Between the pan drive and the tilt frame of a robot's camera head sits one small part. It lifts the frame by 5 to 8 mm and keeps it true to the pan axis.

Below: a clamp hub, 26 mm across, with four M3 threads on a 19.6 mm circle. A 12 mm shaft stands 2.5 mm out of its face.

Above: the frame's side plate, 3.5 mm thick. It has a 12.7 mm hole on the axis, clearance holes on the same 19.6 mm circle, and a round seat 31 mm across. Long M3 screws go down through everything into the hub.

The servo can stall at 2 N m, and the head overhangs with 0.5 N m. It works outdoors. We build 100 robots a year, with one in each.

The four screws clamp but don't centre, since they pass through clearance holes. So the part does the centring at both ends. Underneath is a 12 mm socket, 3 mm deep, which takes the shaft's 2.5 mm stub without bottoming. On top is a spigot of 12.6 mm, 2 mm high, for the plate's 12.7 mm hole.

Both are concentric with the axis, which makes it a turned part: 6061 bar, then four drilled holes of 3.4 mm.

The body is 6 mm thick: 3 mm of socket and 3 mm of metal over it. At 31 mm across it supports the plate's whole seat, so the overhang presses on the widest ring available. Between the socket and each screw hole 2.1 mm of wall remains.

At stall the screws would share 2 / (4 x 0.0098) = 51 N each. An 8 mm bore takes out the idle middle.

The model, in FreeCAD:

```python
"""Hub spacer. The pan shaft centres it from below, and its spigot centres the tilt frame."""

import FreeCAD as App
import Part
from FreeCAD import Vector

SIDES = (-1, 1)
M3_CLEAR = 3.4
LEAD_IN = 0.5
CHEEK_BORE = 12.7
BEARING_BORE = 12
HUB_CIRCLE = 19.6
SPACER_D, SPACER_T, SPACER_BORE, SPACER_SOCKET, SPIGOT_H = 31, 6, 8, 3, 2
HUB_HOLES = [(x * HUB_CIRCLE / 8 ** 0.5, y * HUB_CIRCLE / 8 ** 0.5) for x in SIDES for y in SIDES]


def turned(points):
    """A solid about z from (radius, height) corners."""
    corners = [Vector(r, 0, z) for r, z in points]
    profile = Part.Face(Part.makePolygon(corners + corners[:1]))
    return profile.revolve(Vector(0, 0, 0), Vector(0, 0, 1), 360)


def spacer_profile():
    spigot, top = CHEEK_BORE / 2 - 0.05, SPACER_T + SPIGOT_H
    return [(BEARING_BORE / 2 + 0.3, 0), (SPACER_D / 2 - 0.3, 0), (SPACER_D / 2, 0.3), (SPACER_D / 2, SPACER_T), (spigot, SPACER_T), (spigot, top - LEAD_IN),
            (spigot - LEAD_IN, top), (SPACER_BORE / 2, top), (SPACER_BORE / 2, SPACER_SOCKET), (BEARING_BORE / 2, SPACER_SOCKET), (BEARING_BORE / 2, 0.3)]


spacer = turned(spacer_profile())
holes = [Part.makeCylinder(M3_CLEAR / 2, SPACER_T + 2, Vector(x, y, -1)) for x, y in HUB_HOLES]

result = spacer.cut(holes)
Part.show(result)
```
